One frame on each face of a clipless pedal holds the cleat's nose and carries the sprung jaw behind it. Datum: spindle axis under the cleat; x to the toe, z up, in mm.
- Cleat: x -17.8 to 16.2, underside z 10.6; tongues 12 x 3.5, R4 corners; 28 wide, rear shoulders x -12 at the tongue to -8.7 at the side. It twists about its nose and must lift free by 15°.
- Body: seat z 7.4; countersunk M3 screws at x ±9.5, y ±17; barrel to z 8.3 within x ±4.9, y ±11.8; open within y ±14.3 beyond x ±8.5.
- Jaw, 23 wide, on a 5 x 28 pin at x -16.2, z 0.5; stopped shut at x -14.2, and open under the plate at z 7.4.
- Two spring legs push up at x -9, z 6.6, 320 N each.
- 1,200 N down; 300 N up at nose and pin.
- Mud; 20,000 a year.

Hook, cleat seat, jaw stops and pin ears must keep their places relative to each other, so I make them one investment casting in 420 stainless steel, hardened against cleat wear and nickel coated.

A 2 mm plate sits on the body. Its bridge spans the barrel over 10.4 mm, and 1,200 N at mid-span gives about 300 MPa beside the opening under the hook. The hook reaches 2.3 mm over the nose. Below it a socket flares at 15 degrees so that the cleat can twist, and the space underneath is open for mud and for drawing the wax die.

Two ears, 23.6 mm apart, hold the pressed pin with 1.7 mm of metal round it. That is thin, and I would test it.

The lugs do three jobs. Their backs stop the jaw, their inner faces are 40 degree ramps that lift the twisted tail, and their fronts sweep back 12 degrees to let the cleat's shoulder pass. A small pad takes the spring legs.

CAD program (FreeCAD, mm):

```python
"""Frame."""

import math
import FreeCAD as App
import Part
from FreeCAD import Vector

WINDOW_X = -8.5
SEAT_PLAY = 0.3  # round the frame
TONGUE_T = 3.5
CLEAT_NOSE = 16.2
CLEAT_PLAY = 0.3
SEAT, PLATE_TOP = 7.4, 9.4
BRIDGE_TOP, BRIDGE_X, BRIDGE_FOOT, BRIDGE_Y, BRIDGE_UNDER = 10.6, 4.3, 7, 11.5, 8.6
SCREW_X, SCREW_Y, LOBE_R = 9.5, 17, 4.3
SCREW_HEAD = 6.72
SCREW_HOLE = 3.4
CHANNEL = SCREW_X - LOBE_R
STOP_X, LUG_X, LUG_TOP, LUG_Y, LUG_RAMP = -14.2, -10.4, 11.8, (10, 13.6), 40
LUG_SWEEP = 12  # the lugs' fronts sweep back toward the middle, so that the cleat's shoulder passes them as it twists
PIVOT_X, PIVOT_Z = -16.2, 0.5  # under the jaw's lip, so that a pull on the cleat does not open it
PIN_D = 5
PIN_PRESS = 0.012
BOSS_R = 4.2
EAR_Y, ARM_END = (11.8, 13.8), -23.4
FEET = [(-22.5, 32), (17, 66)]  # end and flare of the rear and the front foot
HOOK_TOP, HOOK_WALL, HOOK_R, HOOK_X, HOOK_Y, HOOK_LIP = 17.15, 2.3, 5, (-1.3, 23.1), (11.3, 8.2), 13.9
HOOK_BACK = [(9.9, SEAT), (10.1, 11.7, 1), (12, 14.6, 0.5), (HOOK_LIP, 14.6), (HOOK_LIP, 16.1, 0.5), (14.7, 17.5)]
HOOK_FRONT = [(16.7, SEAT), (19.8, 11.8, 2.5), (23.6, 13.2)]
SOCKET_Y, SOCKET_FLARE, SOCKET_WALL, SOCKET_FOOT = 5.1, 15, 2, 11.2  # the cleat twists about its nose in this socket
LIP_UNDER = BRIDGE_TOP + TONGUE_T + CLEAT_PLAY  # of hook and jaw
WIRE = 2.2
COIL_R = 5
COIL_Y = 1.25


def tan(degrees):
    return math.tan(math.radians(degrees))


def outline(*corners):
    """A face through corners (x, y) or (x, y, radius)."""
    points = [Vector(c[0], c[1], 0) for c in corners]
    bends = []
    for i, corner in enumerate(corners):
        point = points[i]
        if len(corner) == 2:
            bends.append((point,))
            continue
        radius = corner[2]
        back = (points[i - 1] - point).normalize()
        ahead = (points[(i + 1) % len(points)] - point).normalize()
        half = back.getAngle(ahead) / 2
        reach = radius / math.tan(half)
        middle = point + (back + ahead).normalize() * (radius / math.sin(half) - radius)
        bends.append((point + back * reach, middle, point + ahead * reach))
    edges = []
    for bend, following in zip(bends, bends[1:] + bends[:1]):
        if len(bend) == 3:
            edges.append(Part.Arc(*bend).toShape())
        edges.append(Part.LineSegment(bend[-1], following[0]).toShape())
    return Part.Face(Part.Wire(edges))


def mirrored(*corners):
    """The face whose right half has these corners."""
    return outline(*corners, *[(-x, *rest) for x, *rest in reversed(corners)])


def both_sides(*corners):
    """The face whose inboard half has these corners."""
    return outline(*corners, *[(x, -y, *rest) for x, y, *rest in reversed(corners)])


def upward(plan, bottom, top):
    """The solid with this plan between two heights."""
    return plan.translated(Vector(0, 0, bottom)).extrude(Vector(0, 0, top - bottom))


def across(side, start, end):
    """The solid with this side view, its corners in x and z, between two values of y."""
    upright = side.rotated(Vector(0, 0, 0), Vector(1, 0, 0), 90)
    return upright.translated(Vector(0, start, 0)).extrude(Vector(0, end - start, 0))


def foot(x, flare):
    """Plan of a foot of the frame: it flares from its end at x and rounds two screws."""
    edge = math.copysign(CHANNEL, x)
    tip, corner = (SCREW_Y + LOBE_R / math.cos(math.radians(flare)) - (abs(at) - SCREW_X) * tan(flare) for at in (x, edge))
    return outline((x, -tip), (x, tip), (edge, corner, LOBE_R), (edge, -corner, LOBE_R))


SCREWS = [(x, y) for x in (-SCREW_X, SCREW_X) for y in (-SCREW_Y, SCREW_Y)]


def hook_dome(inset):
    """The toe hook's outside, or the room so far inside it."""
    (back, nose), (wide, narrow) = HOOK_X, HOOK_Y
    plan = outline((back, -wide), (nose, -narrow), (nose, narrow), (back, wide))
    if inset:
        plan = plan.makeOffset2D(-inset)
    top = HOOK_TOP - inset
    dome = upward(plan, 0, top)
    dome = dome.makeFillet(6.5 - inset, [e for e in dome.Edges if e.BoundBox.ZLength > 1])
    return dome.makeFillet(HOOK_R - inset, [e for e in dome.Edges if e.CenterOfMass.z > top - 0.01])


def normal(face):
    """The outward normal in the middle of a face."""
    u0, u1, v0, v1 = face.ParameterRange
    return face.normalAt((u0 + u1) / 2, (v0 + v1) / 2)


hook_side = outline(*HOOK_BACK, (HOOK_FRONT[-1][0], HOOK_BACK[-1][1]), *HOOK_FRONT[::-1])
hook = hook_dome(0).common(across(hook_side, -SCREW_Y, SCREW_Y))
brim = [f for f in hook.Faces if f.CenterOfMass.x > HOOK_FRONT[0][0] and normal(f).z < -0.1]
rim = [e for f in brim for e in f.Edges if abs(e.CenterOfMass.y) > 1 or e.CenterOfMass.x > HOOK_X[1] - 1]
hook = hook.makeChamfer(1, rim)

socket = both_sides((0, SOCKET_Y + CLEAT_NOSE * tan(SOCKET_FLARE)), (CLEAT_NOSE, SOCKET_Y, 3))
behind_lip = Part.makeBox(2 * HOOK_LIP, 2 * SCREW_Y, 4 * HOOK_TOP, Vector(-HOOK_LIP, -SCREW_Y, -2 * HOOK_TOP))
# under the hook; mud leaves below the socket's wall
socket_end = CLEAT_NOSE + SOCKET_WALL
hollow = hook_dome(HOOK_WALL).cut(
    Part.makeBox(2 * socket_end, 2 * SCREW_Y, HOOK_TOP, Vector(-socket_end, -SCREW_Y, SOCKET_FOOT))
)
hollow = hollow.fuse(upward(socket, SOCKET_FOOT, LIP_UNDER))
hollow = hollow.fuse(upward(socket, SOCKET_FOOT, SOCKET_FOOT + HOOK_TOP).common(behind_lip)).removeSplitter()

rear_foot, front_foot = [upward(foot(*sizes), SEAT, PLATE_TOP) for sizes in FEET]
frame = rear_foot.fuse(front_foot)
gap = Part.makeBox(STOP_X + 30, 2 * EAR_Y[0], PLATE_TOP - SEAT, Vector(-30, -EAR_Y[0], SEAT))
frame = frame.cut(gap)
front = outline(*HOOK_FRONT, (HOOK_FRONT[-1][0], SEAT))
frame = frame.cut(across(front, -SCREW_Y, SCREW_Y))
frame = frame.fuse(hook).removeSplitter()
# the bridge over the barrel is the cleat's seat
bridge = mirrored((BRIDGE_FOOT, BRIDGE_UNDER), (BRIDGE_FOOT, PLATE_TOP), (BRIDGE_X, BRIDGE_TOP, 2))
frame = frame.fuse(across(bridge, -BRIDGE_Y, BRIDGE_Y)).removeSplitter()
frame = frame.cut(hollow).removeSplitter()
roots = [
    min(frame.Edges, key=lambda e: (e.CenterOfMass - Vector(HOOK_LIP, y, PLATE_TOP)).Length)
    for y in (-9.5, 9.5)
]
frame = frame.makeFillet(0.6, roots)

# ears for the pivot pin; the lugs stop the jaw behind them and the cleat's shoulders ahead of them
ear = outline((ARM_END, PLATE_TOP, 1), (PIVOT_X + BOSS_R, PLATE_TOP), (PIVOT_X + BOSS_R, PIVOT_Z - BOSS_R, BOSS_R - 0.1),
              (PIVOT_X - BOSS_R, PIVOT_Z - BOSS_R, BOSS_R - 0.1))
lug = outline((STOP_X, PLATE_TOP), (STOP_X, PLATE_TOP + 1), (STOP_X + 0.7, LUG_TOP, 1), (LUG_X, LUG_TOP, 0.6), (LUG_X, PLATE_TOP))
for side, (inner, outer) in ((ear, EAR_Y), (lug, LUG_Y)):
    for start in (inner, -outer):
        frame = frame.fuse(across(side, start, start + outer - inner))
# the lugs' inner faces are ramps that lift the twisted tail once the lip has let it go
ramp_foot, ramp_top = LUG_Y[0], LUG_Y[0] + (LUG_TOP - PLATE_TOP) / tan(LUG_RAMP)
ramps = Part.Face(Part.makePolygon([
    Vector(STOP_X, -ramp_foot, PLATE_TOP),
    Vector(STOP_X, ramp_foot, PLATE_TOP),
    Vector(STOP_X, ramp_top, LUG_TOP),
    Vector(STOP_X, -ramp_top, LUG_TOP),
    Vector(STOP_X, -ramp_foot, PLATE_TOP),
]))
frame = frame.cut(ramps.extrude(Vector(LUG_X - STOP_X, 0, 0)))
fronts = both_sides((LUG_X - (LUG_Y[1] - LUG_Y[0]) * tan(LUG_SWEEP), LUG_Y[0]), (LUG_X, LUG_Y[1]))
frame = frame.cut(upward(fronts, PLATE_TOP, LUG_TOP))
# a pad for the tips of the springs' legs
pad_y = COIL_Y + WIRE
frame = frame.fuse(
    Part.makeBox(1.5, 2 * pad_y, PLATE_TOP - SEAT,
                 Vector(WINDOW_X - SEAT_PLAY - 1.5, -pad_y, PIVOT_Z + COIL_R + WIRE / 2))
)
for x, y in SCREWS:
    frame = frame.cut(Part.makeCylinder(SCREW_HOLE / 2, PLATE_TOP, Vector(x, y, 0)))
    frame = frame.cut(Part.makeCone(SCREW_HEAD / 2, 0, SCREW_HEAD / 2, Vector(x, y, PLATE_TOP), Vector(0, 0, -1)))
frame = frame.cut(
    Part.makeCylinder((PIN_D - PIN_PRESS) / 2, 2 * SCREW_Y, Vector(PIVOT_X, -SCREW_Y, PIVOT_Z), Vector(0, 1, 0))
)

result = frame.removeSplitter()
Part.show(result)
```
